In an electrical panel with 24 branch circuits, the earth wires of all circuits and of the feeder end on one terminal bar in the side gutter, bonded to the steel box.

- Takes 25 copper wires, each 14 to 6 AWG (6 AWG stranded is 4.7 mm across, 13.3 mm²), each under its own M6 screw worked from the front.
- Sits on two raised seats of the box. An M5 stud stands in the middle of each, 236 mm apart and 23.5 mm proud. A 1.25 mm washer, 11 mm across, and a 4.7 mm nut go on top.
- All wires enter from the side, between the studs.
- Must carry an earth fault at least as well as the largest wire.
- Indoor, dry; copper wires must not corrode the joint.
- 12,000 a year.

Twenty-five wires have to fit between studs 236 mm apart. At 9 mm pitch they take 216, which leaves 10 from the last wire to each stud, enough for the washer beside the last screw.

I saw the bar from 10 x 14 aluminium flat, 250 long, and tin it so that copper wires can sit on it. Each wire hole is 6.2 mm, which a 4.7 mm wire enters easily, and leaves 2.8 to its neighbour. It lies low, 4.7 above the seat, so that 6.2 mm of M6 thread remains above it. The wire holes are drilled first, then the threads run down into them.

The weakest section is through a terminal: 10 x 1.6 below the wire and 4 x 6.2 above, 41 mm². At about 43 % of copper's conductivity that equals 17.5 mm² of copper, against 13.3 in the largest wire. Washer and nut bring the stack to 20 mm on a 23.5 mm stud.

The part in build123d (millimetres):

```python
"""Ground bar."""

from build123d import *

CUT, SIDES = Mode.SUBTRACT, (-1, 1)
M6 = 6
CLEAR_M5 = 5.5
TERMINAL_PITCH, TERMINAL_W, TERMINAL_H = 9, 10, 14
WIRE_HOLE = 6.2
WIRE_HEIGHT = 4.7
GROUND_WAYS = 25


def front(y):
    """Sketch plane of x and z; it extrudes toward -y."""
    return Plane.XZ.offset(-y)


def plan(z):
    return Plane.XY.offset(z)


def flank(x):
    return Plane.YZ.offset(x)


def rect(plane, x0, x1, y0, y1, radius=0):
    with BuildSketch(plane) as sketch, Locations(((x0 + x1) / 2, (y0 + y1) / 2)):
        if radius:
            RectangleRounded(abs(x1 - x0), abs(y1 - y0), radius)
        else:
            Rectangle(abs(x1 - x0), abs(y1 - y0))
    return sketch.sketch


def discs(plane, diameter, centres=((0, 0),)):
    with BuildSketch(plane) as sketch, Locations(*centres):
        Circle(diameter / 2)
    return sketch.sketch


def terminals(ways):
    return [(k - (ways - 1) / 2) * TERMINAL_PITCH for k in range(ways)]


def bar_fixings(ways):
    return [s * (terminals(ways)[-1] + 10) for s in SIDES]


def plain_bar(ways):
    with BuildPart() as bar:
        extrude(rect(flank(0), -TERMINAL_H, 0, -TERMINAL_W / 2, TERMINAL_W / 2), bar_fixings(ways)[1] + 7, both=True)
        extrude(discs(front(0), CLEAR_M5, [(x, 0) for x in bar_fixings(ways)]), TERMINAL_H, mode=CUT)
    return bar.part


ways = GROUND_WAYS

with BuildPart() as bar:
    add(plain_bar(ways))
    extrude(discs(plan(0), WIRE_HOLE, [(x, -WIRE_HEIGHT) for x in terminals(ways)]), TERMINAL_W, both=True, mode=CUT)  # 14 to 6 AWG
    extrude(discs(front(-WIRE_HEIGHT), M6, [(x, 0) for x in terminals(ways)]), TERMINAL_H, mode=CUT)

result = bar.part
```
